Each big joint of a bench-top robot arm needs a body that holds gear, motor and bearings on one axis and joins the next link through a port square to it; 9,000 are needed a year, for IP54. Measured from where the axes cross, the 110 mm gear unit seats 30 mm forward on twelve M4 screws on a 102 mm circle and ends near 63.5 mm, where a PTFE ring is pressed onto a 113 mm seat 1.2 mm long round the body's front edge, a 35 × 42 × 4 seal lies behind the gear's seat, a 44 × 5 mm bearing starts 24.5 mm forward, the 85 × 18 mm stator starts 17 mm forward, a plate 107 mm across sits 9.5 mm back on four M3 screws, and the cap's plane crosses the axis 38.5 mm back, rising 20° toward the port. The port ends at 66.8 mm in a rim with 18 vees, the forward one wider to set the next link's angle, and a 98 mm clamp ridge, wires must pass from the back into it, and the body carries 210 N m of torque and, as the next joint's torque comes in through the port, 210 N m of tilt.

The hollow is wider than the port's 86 mm mouth, so a steel core couldn't be drawn. I cast A356 in a metal die round a sand core, which at 9,000 a year pays for the die.

Barrel and port are both 116 mm across, with walls of about 3.5 mm. Even if all 210 N m of tilt bent the 3 mm skirt round the gear, the stress would be 210,000 / 29,300 = 7.2 MPa, so strength doesn't ask for more. The blend between them grows from 2 mm in the crotch to 16 mm on the flanks. Left solid, the two corners between the port and the gear's skirt would be up to about 16 mm thick, set last and shrink into pores. So the sand core reaches down into both, and leaves walls of 3.5 to 3.9 mm. Its two fingers start 21 mm to either side of the port's middle, where they are 2.2 mm thick; nearer the middle the sand would run out to an edge and break. The metal between them is up to about 8 mm thick, as the gear screws' bosses are.

The stator sits in a sleeve of its own with a 3.5 mm wall. Between sleeve and shell an 8.5 mm space stays open to the port for the wires. Bosses behind the gear seat give the M4 threads their 8 mm.

The casting has 1 mm of stock on its machined mouths. The bearing and stator bores are cut true to the gear's seat, because all three share one shaft.

The model, in FreeCAD:

```python
"""Large housing. Origin where the axes cross; forward is -z, back is +z, and the port points along +x."""

import math
import FreeCAD as App
import Part
from FreeCAD import Vector

UPPER_OFFSET = 137.8


class Large:
    r, wall = 58, 3.5
    seam, front = -71, -63.5  # middle of the output coupling; front edge of the housing
    blend = (2, 16)  # between barrel and port: in the crotch, on the flanks
    rim, slope = 38.5, 20  # the cap's seat rises toward the port
    top = 64
    column_r = 49.5
    gear_r, gear_screw_r, screws, m = 55, 51, 12, 4  # hat-type strain wave gear
    floor = -30  # gear seat
    floor_wall = 4.5
    stator_r, stack, bare = 42.5, 18, 2.2  # frameless motor
    stack_z = -17
    shaft_r, shaft_seal_r = 17.5, 21
    bearing_r, bearing_w, preload = 22, 5, 1.5
    fixings = (75, 165, 195, 285)  # bearing plate's angles


BAND_T = 1.5
SLIDE_SEAT = 1.2
STOCK = 1  # on the castings' machined faces
CORE_WEB = 42  # metal between the core's two fingers beside the gear's skirt; in a narrower web their sand would run out to an edge
EDGE = 0.4  # lead-in chamfers
SHAFT_SEAL_W = 4
PLATE_T = 3
PLATE_LIP = 1.2
SHIM_T = 0.3
j = Large
j.front_z, j.rear_z = j.stack_z - 2.5, j.stack_z + j.stack + 3.5  # the shaft's shoulders at its bearings
j.shim_z = j.rear_z + j.bearing_w
j.deck = j.shim_z + SHIM_T + j.preload + PLATE_LIP  # floor of the bearing plate's cup
SEAM_HALF, FLANK = 6.5, 30
COUPLING_BORE, NECK, COVE, RIDGE, RIDGE_Z = 15, 11.5, 10.5, 9, 3.3
POCKET = 2.1
KEY_POCKET = 2.9
TOOTH_ROOT = 0.3
TEETH = 18
LARGE_PORT = UPPER_OFFSET + Large.seam
PITCH = {3: 0.5, 4: 0.7}
ORIGIN = Vector(0, 0, 0)
X, Y, Z = Vector(1, 0, 0), Vector(0, 1, 0), Vector(0, 0, 1)
XY, XZ, YZ = (X, Y), (X, Z), (Y, Z)  # directions of an outline's two coordinates
ABOUT_X = (Y, X)


def tan(degrees):
    return math.tan(math.radians(degrees))


def polar(r, degrees, z):
    return Vector(r * math.cos(math.radians(degrees)), r * math.sin(math.radians(degrees)), z)


def spaced(count, start=0.0):
    return [start + 360 * k / count for k in range(count)]


def corners(points):
    """A closed outline as (point, middle of the arc that leads to it or None). A third number rounds its corner, or chamfers it if negative."""
    path = []
    for before, here, after in zip(points[-1:] + points[:-1], points, points[1:] + points[:1]):
        p, size = Vector(here[0], here[1], 0), here[2] if len(here) > 2 else 0
        a = (Vector(before[0], before[1], 0) - p).normalize()
        b = (Vector(after[0], after[1], 0) - p).normalize()
        if size > 0:
            half = a.getAngle(b) / 2
            reach = size / math.tan(half)
            middle = p + (a + b).normalize() * (size / math.sin(half) - size)
            path += [(p + a * reach, None), (p + b * reach, middle)]
        elif size < 0:
            path += [(p - a * size, None), (p - b * size, None)]
        else:
            path.append((p, None))
    return path


def outline(points, plane=XZ):
    u, v = plane
    path = [(u * p.x + v * p.y, middle and u * middle.x + v * middle.y) if middle is not None else (u * p.x + v * p.y, None)
            for p, middle in corners(list(points))]
    edges = []
    for (a, _), (b, middle) in zip(path[-1:] + path[:-1], path):
        curve = Part.LineSegment(a, b) if middle is None else Part.Arc(a, middle, b)
        edges.append(curve.toShape())
    return Part.Face(Part.Wire(edges))


def turned(points, plane=XZ):
    """An outline revolved about its second direction."""
    return outline(points, plane).revolve(ORIGIN, plane[1], 360)


def tapped(at, way, d, depth):
    """Tool for a tapped hole that goes up (way 1) or down (way -1), with the drill's point."""
    pitch = PITCH[d]
    pilot, deep = d - pitch, depth + 2 * pitch
    side = [(0, 0), (d / 2, 0), (d / 2, depth), (pilot / 2, depth), (pilot / 2, deep), (0, deep + pilot / 2 * tan(20))]
    return turned([(x, way * z) for x, z in side]).translated(at)


def above(z, degrees):
    """Everything above a plane that rises toward the port."""
    return Part.makeBox(400, 400, 200, Vector(-200, -200, 0)).rotated(ORIGIN, Y, -degrees).translated(Vector(0, 0, z))


def coupling_rim(r, seam, way):
    """The rim under a clamp, from its bore round to the root of its neck; way: the side of the seam on which the piece lies."""
    rim = [(COUPLING_BORE, 0), (COVE, 0), (COVE, 1.4), (RIDGE, 2.7), (RIDGE, RIDGE_Z), (NECK, RIDGE_Z + (NECK - RIDGE) * tan(FLANK)), (NECK, SEAM_HALF)]
    return [(r - inward, seam + way * along) for inward, along in rim]


def tooth_list():
    """Angle and depth of each vee; the first is wider and fixes the orientation."""
    return [(angle, POCKET if angle else KEY_POCKET) for angle in spaced(TEETH)]


def vees(r, place):
    """Radial prisms that point along the z of place, which lies in the seam."""
    prisms = []
    for angle, depth in tooth_list():
        half = (depth + TOOTH_ROOT) / tan(FLANK)
        face = outline([(-half, -TOOTH_ROOT), (half, -TOOTH_ROOT), (0, depth)], YZ).translated(Vector(r - COUPLING_BORE - 1, 0, 0))
        prism = face.extrude(Vector(COUPLING_BORE - RIDGE + 2, 0, 0))
        turn = App.Placement(ORIGIN, App.Rotation(Z, angle))
        prisms.append(prism.transformed((place * turn).toMatrix()))
    return prisms


def tee(r, z0, z1, reach, blend):
    """A barrel along z and a port of the same radius along x, with a blend that widens from the crotch to the flanks."""
    crotch, flank = blend
    corner, lean = math.sqrt(0.5), (r + crotch - flank) / r
    weights = [[1.0, corner, 1.0], [corner, 0.5, corner], [1.0, corner, 1.0]]
    far = flank + 2 * r * lean

    # barrel and port, each cut back to the edge of the blend
    barrel = Part.makeCylinder(r, z1 - z0, Vector(0, 0, z0)).rotated(ORIGIN, Z, 180)
    port = Part.makeCylinder(r, reach, ORIGIN, X)
    window = outline([(0, -flank), (2 * r, -far), (2 * r, far), (0, flank)])
    notch = outline([(flank, 0), (far, 2 * r), (-r, 2 * r), (-r, -2 * r), (far, -2 * r)])
    window, notch = [face.translated(Vector(0, -2 * r, 0)).extrude(Vector(0, 4 * r, 0)) for face in (window, notch)]
    faces = barrel.Faces[0].cut(window).Faces + barrel.Faces[1:]
    faces += port.Faces[0].cut(notch).Faces + [port.Faces[1]]

    for way in (-1, 1):
        for y in (-r, r):
            rows = [[Vector(x, side, way * (x + size)), Vector(x, side, way * x), Vector(x + size, side, way * x)]
                    for x, side, size in ((0, y, flank), (r, y, crotch), (r, 0, crotch))]
            surface = Part.BSplineSurface()
            surface.buildFromPolesMultsKnots(rows, (3, 3), (3, 3), (0.0, 1.0), (0.0, 1.0), False, False, 2, 2, weights)
            faces.append(surface.toShape())
    middle = flank * (1 - corner)
    for y in (-r, r):
        low, tip, high = Vector(0, y, -flank), Vector(flank, y, 0), Vector(0, y, flank)
        faces.append(Part.Face(Part.Wire([Part.Arc(low, Vector(middle, y, -middle), tip).toShape(),
                                          Part.Arc(tip, Vector(middle, y, middle), high).toShape(),
                                          Part.LineSegment(high, low).toShape()])))
    skin = Part.makeCompound(faces)
    skin.sewShape()
    solid = Part.makeSolid(skin.Shells[0])
    if not solid.isValid():
        solid.fix(1e-7, 1e-7, 1e-7)
    return solid


def gear_angles(j):
    return spaced(j.screws, 180 / j.screws)


def housing_skin(j, port):
    """The outside of the casting, with stock on its three mouths."""
    shoulder = port - SEAM_HALF
    skin = tee(j.r, j.front - STOCK, j.top + j.r, shoulder + STOCK, j.blend).cut(above(j.rim + STOCK, j.slope))
    return skin.fuse(Part.makeCylinder(j.r - RIDGE + STOCK, port - shoulder, Vector(shoulder + STOCK, 0, 0), X))


def housing_room(j, port, past=2):
    """The hollow of the casting, run on past its mouths: round the gear seat, bearing hub, motor sleeve and bosses"""
    inside, back, shoulder = j.r - j.wall, j.floor + j.floor_wall, port - SEAM_HALF
    port_bore = j.r - COUPLING_BORE
    sleeve, sleeve_top, hub_top = j.stator_r + j.wall, j.deck - PLATE_T + STOCK, j.front_z - 0.5
    hub, neck, well = j.bearing_r + j.wall + 0.5, j.shaft_r + 1.2, j.stator_r - j.bare + 0.7

    side = turned([(0, 0), (inside - 0.4, 0), (inside - 0.4, shoulder - j.wall, 3), (port_bore - 1.5, shoulder - j.wall),
                   (port_bore - 1.5, port + past), (0, port + past)], ABOUT_X)
    side = side.cut(turned([(0, j.front), (j.r + 0.5, j.front), (j.r + 0.5, back), (sleeve + 3, back), (sleeve + 3, j.top), (0, j.top)]))
    half = max(j.r + 0.5, shoulder - j.wall)
    side = side.cut(Part.makeBox(2 * half, CORE_WEB, j.r, Vector(-half, -CORE_WEB / 2, back - j.r)))

    room = turned([(0, j.front - past), (j.gear_r - STOCK, j.front - past), (j.gear_r - STOCK, j.floor - STOCK, 2), (neck, j.floor - STOCK), (neck, hub_top),
                   (hub, hub_top, 1), (hub, back, 2), (well, back, 2), (well, sleeve_top), (sleeve, sleeve_top), (sleeve, back, 2), (inside, back),
                   (inside, j.top + past), (0, j.top + past)], (Vector(-1, 0, 0), Z))
    room = room.fuse(side)
    for angles, r, size, top in ((gear_angles(j), j.gear_screw_r, j.m, j.floor + 3 * j.m), (j.fixings, j.column_r, 3.6, sleeve_top)):
        end = max(r + size, inside) + 1.5
        face = outline([(sleeve - 1, -size), (end, -size, 1.5), (end, size, 1.5), (sleeve - 1, size)], XY)
        boss = face.translated(Vector(0, 0, back - 1)).extrude(Vector(0, 0, top - back + 1))
        room = room.cut([boss.rotated(ORIGIN, Z, angle) for angle in angles])
    return room


def gear_seat(j):
    """Turned from the front: the gear's bore and seat, and the shaft seal's bore."""
    web = j.bearing_r - j.bearing_w / 3
    return [(j.gear_r, j.front, -EDGE), (j.gear_r, j.floor), (j.shaft_seal_r, j.floor, -EDGE), (j.shaft_seal_r, j.floor + SHAFT_SEAL_W),
            (min(web, j.shaft_seal_r - 0.8), j.floor + SHAFT_SEAL_W), (min(web, j.shaft_seal_r - 0.8), j.front_z - j.bearing_w)]


def motor_seat(j):
    """Cut from the back, true to the gear's seat: the front bearing's sliding seat (H6) with its lead-in, and the stator's."""
    return [(j.bearing_r + 0.005, j.front_z - j.bearing_w), (j.bearing_r + 0.005, j.front_z - 1), (j.bearing_r + 2, j.stack_z), (j.stator_r + 0.02, j.stack_z),
            (j.stator_r + 0.02, j.deck - PLATE_T), (j.r - j.wall - 0.5, j.deck - PLATE_T), (j.r - j.wall - 0.5, j.deck)]


def port_profile(j, port):
    """The port's turned end, from its bore to its outside."""
    return [(j.r - COUPLING_BORE, j.r + 1.5), *coupling_rim(j.r, port, -1), (j.r + 1, port - SEAM_HALF)]


def housing_bores(j):
    return ([tapped(polar(j.gear_screw_r, angle, j.floor), 1, j.m, 2 * j.m) for angle in gear_angles(j)]
            + [tapped(polar(j.column_r, angle, j.deck - PLATE_T), -1, 3, 7) for angle in j.fixings])


port = LARGE_PORT

end = port_profile(j, port)
part = housing_skin(j, port).cut(housing_room(j, port))
part = part.cut(above(j.rim, j.slope))
part = part.cut(turned([(0, j.front - 2), (j.r + 1, j.front - 2), (j.r + 1, j.front + SLIDE_SEAT), (j.r - BAND_T, j.front + SLIDE_SEAT), (j.r - BAND_T, j.front),
                        *gear_seat(j), *motor_seat(j), (0, j.deck)]))
part = part.cut(turned([(0, end[0][1]), *end, (j.r + 1, port + 2), (0, port + 2)], ABOUT_X))
part = part.cut(housing_bores(j))
seam_place = App.Placement(Vector(port, 0, 0), App.Rotation(Y, 90) * App.Rotation(X, 180))
part = part.cut(vees(j.r, seam_place))

result = part.removeSplitter()
Part.show(result)
```
